A thread for steering practice is led by a hand-held magnet. This part is its foremost end, which finds the way into each ring.

1. It continues a round thread of 0.6 mm diameter, which ends in a square-cut face. In the middle of that face a 0.08 mm metal core ends flush, and must be sealed in.
2. The thread's body is silicone filled with magnetic powder. Its modulus is about 1.37 MPa, and it is magnetised along its axis to 128 kA/m.
3. In a field of 27 mT square to the thread, this end must bend by at least 20° on its own.
4. It slides wet through 4 mm rings and must not catch on their edges.
5. It must be soft throughout, with nothing that can come loose.
6. We need 20 a year, with very little money for tooling.

I use the thread's own magnetic silicone, with no core. It cures onto the cut face as one material and covers the end of the metal core.

The length comes from the bend asked for. At 3 mm the volume is 0.82 mm³, so 27 mT gives 128 kA/m × 0.82 mm³ × 27 mT = 2.83 µN·m. The stiffness is 1.37 MPa × π × 0.6⁴/64, about 0.0087 N·mm². The end then turns by 2.83 × 3/(2 × 8.7) = 0.49 rad, or 28°, and about 26° once I allow for its lining up with the field. A 2 mm tip would reach only 12°.

The diameter stays at 0.6 mm, so there is no step to catch. The nose is a half ball of 0.3 mm radius, which slides off a ring's edge.

It is moulded in place: a seamless sleeve takes the thread's end, and a cap forms the nose. This small mould opens along the thread, so no parting line runs down the side. Once cured, the tip is magnetised along its axis in a 2.7 T pulse, with the thread held straight. Fresh from the mould it lacks the 128 kA/m that the bend rests on.

CAD program (CadQuery, mm):

```python
"""Soft tip. The thread's front end, which has no core and so is ten times as supple."""

import cadquery as cq

JACKET_D = 0.6
TIP_L = 3.0  # the jacket runs on so far past the core
diameter = JACKET_D
length = TIP_L

nose = diameter / 2
tip = (
    cq.Workplane("XY")
    .lineTo(0, nose)
    .lineTo(length - nose, nose)
    .tangentArcPoint((length, 0), relative=False)
    .close()
    .revolve(360, (0, 0, 0), (1, 0, 0))
)

result = tip
```
